- Holds a fibre-optic module on the rear plate of a plug-in tape drive, so that the fibres leave sideways toward -x instead of straight back.
- Datum: the plate's outer face, at its mid-height; x along the plate, z up.
- The plate has an opening, x -42 to -16, z ±10, for the module's tail and lead, and 3.1 mm holes at (-4, 13) and (-59, 0).
- Module: body 13.2 x 9.4 mm, reaching 23 mm behind its mounting surface. Its flange, 23 x 9.4 mm, has two M2 threads 19 mm apart and sits behind that surface.
- Keep clear of a handle leg, 8 mm thick, at (-1, 0), and of rivet heads, 5.3 mm across, at (-67, ±11).
- Stay within z ±21 and within the handle's 32 mm projection.
- Takes the tug of plugging and unplugging. Dry room.
- 6,000 a year.

A module pointing straight back would put its plugs and the fibres' bend behind the handle. I set it on a sloping side, 65° to the plate, so that the plugs leave almost along the rear. The 23 mm tail then runs down through the plate's opening, and the hood stands only 25 mm out.

The hood is 1 mm galvanised steel: a strip folded into foot, upright side, roof, sloping side and second foot. Cheeks close it above and below, 37 mm over all. The sloping side has a 13.4 x 9.8 mm window and two 2.2 mm holes, 19 mm apart. The module goes in from inside, and its screws from outside.

Both feet are shaped by their neighbours. The one by the handle is cut away below z 8, and the other tapers to 7 mm between the rivet heads. One rivet holds each foot.

With this many folds in a small part, 6,000 a year justify a compound die for the blank and a multi-slide for the bends.

The model, in CadQuery:

```python
"""Port hood. The plate's outer face lies at y = 857, its mid-height at z = 21.8; y points out of the plate, and x is as in the brief."""

from math import tan
import cadquery as cq

DEPTH = 857
T = 1
BAY = 43.4
PLATE_Z = (0.3, BAY - 0.1)
CENTRE = sum(PLATE_Z) / 2
HOOD_X, HOOD_OUT, HOOD_H = (-10, -42, -53), 24, 37


def about(middle, size):
    return middle - size / 2, middle + size / 2


HOOD_SLOPE = cq.Vector(-HOOD_OUT, HOOD_X[1] - HOOD_X[2], 0).normalized()
PORT = cq.Plane(
    origin=cq.Vector(sum(HOOD_X[1:]) / 2, DEPTH + (T + HOOD_OUT) / 2, CENTRE) + HOOD_SLOPE * (T / 2),
    xDir=(0, 0, 1),
    normal=HOOD_SLOPE,
)
HOOD_RIVETS = [(x, CENTRE + dz) for x, dz in ((-4, 13), (-59, 0))]
PORT_SCREWS = [(s * 9.5, 0) for s in (-1, 1)]


def fold(section, line, length, t=T, r=1):
    """A bent strip, by the corners of its middle line; r is the inside radius in thicknesses."""
    points = [cq.Vector(*p) for p in line]
    straights, start = [], points[0]
    for a, b, c in zip(points, points[1:], points[2:]):
        into, out = (b - a).normalized(), (c - b).normalized()
        setback = (r + 0.5) * t * tan(into.getAngle(out) / 2)
        straights.append((start, b - into * setback))
        start = b + out * setback
    straights.append((start, points[-1]))

    # along one face of the strip, then back along the other
    back = [(b, a) for a, b in reversed(straights)]
    for run in (straights, back):
        for i, (a, b) in enumerate(run):
            side = (b - a).normalized().cross(cq.Vector(0, 0, 1)) * (t / 2)
            a, b = a + side, b + side
            if i:
                section = section.tangentArcPoint((a.x, a.y), relative=False)
            elif run is straights:
                section = section.moveTo(a.x, a.y)
            else:
                section = section.lineTo(a.x, a.y)
            section = section.lineTo(b.x, b.y)
    return section.close().extrude(length)


(left, right, heel), foot, roof = HOOD_X, DEPTH + T / 2, DEPTH + T / 2 + HOOD_OUT
walls = about(CENTRE, HOOD_H - 4)

hood = fold(
    cq.Workplane("XY", origin=(0, 0, walls[0])),
    [(left + 10, foot), (left, foot), (left, roof), (right, roof), (heel, foot), (heel - 12, foot)],
    walls[1] - walls[0],
)
hood = hood.cut(
    cq.Workplane("XY")
    .box(T + 10, 2 * T, CENTRE + 8, centered=False)
    .translate((left - T, DEPTH, 0))
)

for s in (-1, 1):
    z = CENTRE + s * (HOOD_H - T) / 2
    wall = walls[s > 0]
    corner = (
        cq.Workplane("XZ", origin=(0, DEPTH, 0))
        .polyline([(heel - 3, wall), (heel - 12, wall), (heel - 12, CENTRE + s * 3.5), (heel - 8, CENTRE + s * 7.5)])
        .close()
        .extrude(-T)
    )
    lip = fold(
        cq.Workplane("YZ", origin=(right + 2, 0, 0)),
        [(roof, CENTRE), (roof, z), (roof - 6, z)],
        left - 2.5 - (right + 2),
    )
    cheek = (
        cq.Workplane("XY", origin=(0, 0, z - T / 2))
        .polyline([(left + 0.5, roof - 3), (right - 1.5, roof - 3), (heel, foot + 1), (left + 0.5, foot + 1)])
        .close()
        .extrude(T)
    )
    hood = hood.cut(corner).union(lip).union(cheek)

rivets = (
    cq.Workplane("XZ", origin=(0, DEPTH + T, 0))
    .pushPoints(HOOD_RIVETS)
    .circle(3.1 / 2)
    .extrude(3, both=True)
)
screws = cq.Workplane(PORT).pushPoints(PORT_SCREWS).circle(2.2 / 2).extrude(3, both=True)
port = cq.Workplane(PORT).box(13.4, 9.8, 4)

result = hood.cut(rivets).cut(screws).cut(port)
```
